Users of a bench mixer hold capped tubes on this piece while it is carried round a 4.5 mm circle at up to 3,000 rpm. It has to grip the tips of 1.5, 15 and 50 ml tubes (10.8, 16.9 and 29.3 mm across), pressed on with up to 5 N, anywhere within a 60 mm circle.

It is mounted on a stiff plastic disc, 72.4 mm across with a 2 mm thick edge. Behind the edge, the underside is free inward to 32.5 mm radius, where the disc gets thicker. The fixed deck lies 5.9 mm below the edge's underside. It must stay on by itself at speed, yet peel off for cleaning with water or 70% ethanol. Keep it light, since it shakes with the drive. Plan for 3,000 a year.

Grip and ethanol together point to EPDM rubber, compression moulded in one piece.

It is a shallow cap over the disc. The inside is 71.6 mm across, so it goes on stretched by 0.8 mm. A lip 1.2 mm thick folds 2.5 mm under the edge and keeps it there without glue. The lip is an undercut, but rubber this thin stretches off the core, just as it peels off the disc. The lip leaves over 4 mm to the deck.

The top is 1.8 mm thick and carries 146 studs, 2.7 mm across and 1.5 mm high. They stand in seven rings 4.75 mm apart and cover a circle of 67 mm. They give under a tube's tip and hold it sideways. The middle is left free for 5 mm, so a pointed tip finds a nest there. The outside is 76 mm across, with its edges rounded to 0.6 mm.

CAD program (FreeCAD, mm):

```python
"""Pad."""

import math

import FreeCAD as App
import Part
from FreeCAD import Vector

DISC_T = 2
STRETCH = 0.4  # of the pad on its disc
PAD_R = 38
PAD_T = 1.8
PAD_LIP = 1.2
STUD_D, STUD_H, STUD_FIRST, STUD_PITCH, STUD_RINGS = 2.7, 1.5, 3.85, 4.75, (6, 12, 18, 25, 25, 30, 30)


def turned(*profile):
    """A solid round z from (radius, height) corners."""
    points = [Vector(r, 0, z) for r, z in profile]
    face = Part.Face(Part.makePolygon(points + points[:1]))
    return face.revolve(Vector(0, 0, 0), Vector(0, 0, 1), 360)


top, inner = DISC_T + PAD_T, PAD_R - PAD_T - STRETCH
pad = turned((0, DISC_T), (inner, DISC_T), (inner, 0), (inner - 2.5, 0), (inner - 2.5, -PAD_LIP), (PAD_R, -PAD_LIP), (PAD_R, top), (0, top))
rims = [e for e in pad.Edges if isinstance(e.Curve, Part.Circle) and abs(e.Curve.Radius - PAD_R) < 0.01]
pad = pad.makeFillet(0.6, rims)

studs = []
for ring, count in enumerate(STUD_RINGS):
    radius = STUD_FIRST + ring * STUD_PITCH
    for i in range(count):
        angle = 2 * math.pi * i / count
        centre = Vector(radius * math.cos(angle), radius * math.sin(angle), top)
        studs.append(Part.makeCylinder(STUD_D / 2, STUD_H, centre))

result = pad.fuse(studs).removeSplitter()
Part.show(result)
```
